- This plate closes the front of a sealed electronics tube in a pipe robot and carries the motor that turns its opening screw.
- Datum: front face and screw axis; x and y seen from the front.
- Screw end: 10 mm, in a 10 x 19 x 5 bearing flush with the datum.
- Gear motor behind, at (0, -24): 42 mm body, 25 x 2.5 boss, four M4 on a 32 mm circle, 1 mm gasket. Ahead of its face come an 8 x 14 x 3 lip seal, 3 to 6 mm away, and a 24 x 6 pinion bearing from 7 mm.
- Gear case on the front: M4 screws at (19, 19) and (-19, -43); 4 x 12 dowels at (-19, 19) and (19, -43).
- Tube behind: 99.2 mm spigot with an O-ring 4 mm from its end.
- M8 tie rods with 16 mm spacers on both sides, 67 mm out at 30, 150 and 270°.
- Conduit, 10 mm outside and 8 inside, 35 mm out at 120°; M12 cable gland at (-39.5, 0).
- Motor torque 5.4 N m. Wet in front, dry behind. 20 a year.

The stack on the motor's shaft sets the wall: boss to 2.5 mm, seal from 3 to 6, bearing from 7 to 13. So the wall is 13 mm thick, and all these seats share one axis.

Around it the plate is 25 mm thick, milled from 6061-T6. From behind, a 92 mm chamber goes down to the wall. It just takes the motor, whose recess reaches 45.2 mm from the screw axis. The tube's spigot enters a 99.3 mm seat, 8 mm deep, which covers the O-ring.

The screw's bearing sits in a blind seat, so no water gets past it. The gasket lies in a recess 0.8 mm deep and is squeezed by a fifth when the boss bottoms.

Outside, the plate is a triangle with its flats 53 mm from the axis, which leaves 3.3 mm beside the tube's seat. Its cut corners carry the tie rods, with 3 mm seats for the spacers on both faces. Two reamed holes place the gear case, so that the gears keep their 24 mm centres.

The model, in FreeCAD:

```python
"""Motor plate."""

import math

import FreeCAD as App
import Part
from FreeCAD import Vector

SIDE, CORNER = 53, 90
EDGE_R, LEAD = 2, 0.5  # outer corners, and the lead-in of every seat
ROD_R = 67
CHAMBER_D = 92
MOTOR_PLATE_T = 25
MOTOR_WALL = 13
SPACER_SEAT = 16.2
SPACER_SOCKET = 3
TUBE_SOCKET = 8
TUBE_SPIGOT = 99.2
CONDUIT_R, CONDUIT_D, CONDUIT_WALL, CONDUIT_SOCKET = 35, 10, 1, 5
SCREW_MODULE = 0.8
SCREW_WHEEL_Z = 41
SCREW_PINION_Z = 19
GEAR_CASE_CORNER = 19
DOWEL = (4, 12)
MOTOR_D = 42
MOTOR_BOSS = (25, 2.5)
MOTOR_PCD = 32
B6800 = (10, 19, 5)
B6901 = (12, 24, 6)
SEAL, SEAL_AT, INPUT_AT = (8, 14, 3), 6, 7  # the seal's open side, which faces the gears, and the first bearing, from the gearbox's face
GASKET_RECESS = 0.8
CASE_THREAD = 9.1
PITCHES = {2: 0.4, 3: 0.5, 4: 0.7, 5: 0.8, 6: 1, 8: 1.25}
CLEARANCE = {2: 2.4, 3: 3.4, 4: 4.5, 5: 5.5, 6: 6.6, 8: 9}


def polar(r, angle):
    return r * math.cos(math.radians(angle)), r * math.sin(math.radians(angle))


MOTOR_DROP = SCREW_MODULE * (SCREW_WHEEL_Z + SCREW_PINION_Z) / 2
ROD_WAYS = (30, 150, 270)
RODS = [polar(ROD_R, way) for way in ROD_WAYS]
HEAD_PLUGS = {"cable": 120, "camera": 240, "switch": 0}  # degrees round the conduit's circle; the conduit lies at the first
CONDUIT = polar(CONDUIT_R, HEAD_PLUGS["cable"])
SENSOR_GLAND = (-39.5, 0)  # where a spanner has room beside the gear case
MOTOR_SCREWS = [polar(MOTOR_PCD / 2, way) for way in (45, 135, 225, 315)]
GEAR_CASE_SCREWS, GEAR_CASE_DOWELS = ([(side * GEAR_CASE_CORNER, GEAR_CASE_CORNER), (-side * GEAR_CASE_CORNER, -GEAR_CASE_CORNER - MOTOR_DROP)] for side in (1, -1))
PRESS = 0.01
BORE_6800 = B6800[1] - PRESS
DOWN, UP = Vector(0, 0, -1), Vector(0, 0, 1)


def bore(spots, d, depth, z=0, way=DOWN):
    return [Part.makeCylinder(d / 2, depth, Vector(x, y, z), way) for x, y in spots]


def seat(spots, d, depth, z=0, way=DOWN, lead=LEAD):
    """A bore with a lead-in."""
    leads = [Part.makeCone(d / 2 + lead, d / 2, lead, Vector(x, y, z), way) for x, y in spots]
    return bore(spots, d, depth, z, way) + leads


def tapped(spots, d, depth):
    """A blind thread, drilled two pitches deeper."""
    return bore(spots, d, depth) + bore(spots, d - PITCHES[d], depth + 2 * PITCHES[d])


def reamed(spots, d, depth):
    """A blind dowel hole, drilled 1 deeper."""
    return bore(spots, d, depth) + bore(spots, d - 0.2, depth + 1)


MIDDLE = [(0, 0)]
PILOT_D, RECESS_D, RELIEF_D = MOTOR_BOSS[0] + 0.1, MOTOR_D + 0.4, B6901[1] - 4
MOTOR_AT, DOWEL_HOLE = [(0, -MOTOR_DROP)], (DOWEL[0], DOWEL[1] / 2 + 0.5)
TUBE_SEAT = TUBE_SPIGOT + 0.1


def motor_seat(wall):
    """From the gearbox's face: the gasket's recess, the pilot, the seal's bore and the screws' holes."""
    screws = [(x, y - MOTOR_DROP) for x, y in MOTOR_SCREWS]
    return (
        bore(MOTOR_AT, RECESS_D, GASKET_RECESS, -wall, UP)
        + bore(MOTOR_AT, PILOT_D, MOTOR_BOSS[1], -wall, UP)
        + bore(MOTOR_AT, SEAL[1], wall, -wall, UP)
        + bore(screws, CLEARANCE[4], wall, -wall, UP)
    )


def input_seat(wall):
    """From the wall's other side: the seat of the bearing that keeps the gears' side load off the gearbox."""
    return (
        seat(MOTOR_AT, B6901[1], wall - INPUT_AT)
        + bore(MOTOR_AT, RELIEF_D, wall - SEAL_AT)  # clears the inner ring
    )


def plate_outline(z):
    """A triangle with its corners cut off."""
    half = (2 * SIDE - CORNER) * math.tan(math.radians(30))
    r, turn = math.hypot(CORNER, half), math.degrees(math.atan2(half, CORNER))
    points = [Vector(*polar(r, way + side * turn), z) for way in ROD_WAYS for side in (-1, 1)]
    return Part.Face(Part.makePolygon(points + points[:1]))


plate = plate_outline(-MOTOR_PLATE_T).extrude(Vector(0, 0, MOTOR_PLATE_T))
plate = plate.makeFillet(EDGE_R, [e for e in plate.Edges if e.BoundBox.ZLength > MOTOR_PLATE_T / 2])

cuts = seat(MIDDLE, TUBE_SEAT, TUBE_SOCKET, -MOTOR_PLATE_T, UP)
cuts += bore(MIDDLE, CHAMBER_D, MOTOR_PLATE_T - MOTOR_WALL, -MOTOR_PLATE_T, UP)
for spots, d in ((RODS, CLEARANCE[8]), ([CONDUIT], CONDUIT_D - 2 * CONDUIT_WALL), ([SENSOR_GLAND], 12)):
    cuts += bore(spots, d, MOTOR_PLATE_T)
for spots, d, depth in ((RODS, SPACER_SEAT, SPACER_SOCKET), ([CONDUIT], CONDUIT_D + 0.1, CONDUIT_SOCKET), (MIDDLE, BORE_6800, B6800[2])):
    cuts += seat(spots, d, depth)
cuts += bore(MIDDLE, B6800[1] - 3, B6800[2] + LEAD)  # clears the inner ring
cuts += seat(RODS, SPACER_SEAT, SPACER_SOCKET, -MOTOR_PLATE_T, UP)
cuts += motor_seat(MOTOR_WALL)
cuts += input_seat(MOTOR_WALL)
cuts += tapped(GEAR_CASE_SCREWS, 4, CASE_THREAD)
cuts += reamed(GEAR_CASE_DOWELS, *DOWEL_HOLE)
for tool in cuts:
    plate = plate.cut(tool)

result = plate.removeSplitter()
Part.show(result)
```
